Our quadcopter lands on two level skids, each carried at its middle by a single leg. Design the skid itself.

Measured from its middle, the leg's clamping collar covers 21 mm to each side and has an 18 mm bore. Rubber feet push over both ends. They touch the floor 146 mm from the middle, and the bottoms of their pockets lie 153 mm from it. The pockets are made for the same 18 mm diameter.

In a landing at 1 m/s with full payload, each foot pushes up with 400 N. The skid must spring back straight. Every gram counts, as it is carried in flight. It works in dry air, on concrete and grating, and we build 300 a year.

The collar and the feet fix an 18 mm outside diameter and a length of 306 mm, so what remains is alloy and wall. The load bends each end like a cantilever: 400 N x (146 - 21) mm = 50 N m at the collar's edge.

A tube with a 1 mm wall has a section modulus of 215 mm³, so it sees about 230 MPa. In 6061, with a yield near 275 MPa, that is too close for a landing that is rarely level. Drawn 7075-T6 runs at about half its yield and costs little more at this length. The skid weighs about 46 g.

It is sawn to length and anodised. I drill no holes: the collar clamps and the feet grip by themselves, and a hole near the collar would sit where the bending is greatest.

The model, in CadQuery:

```python
"""Skid, along x from one end at x = 0; the middle, from which the brief measures, is at x = 153."""

import cadquery as cq

LEG_D = 18
LEG_WALL = 1
SKID_L = 306

d = LEG_D
wall = LEG_WALL
length = SKID_L

result = cq.Workplane("YZ").circle(d / 2).circle(d / 2 - wall).extrude(length)
```
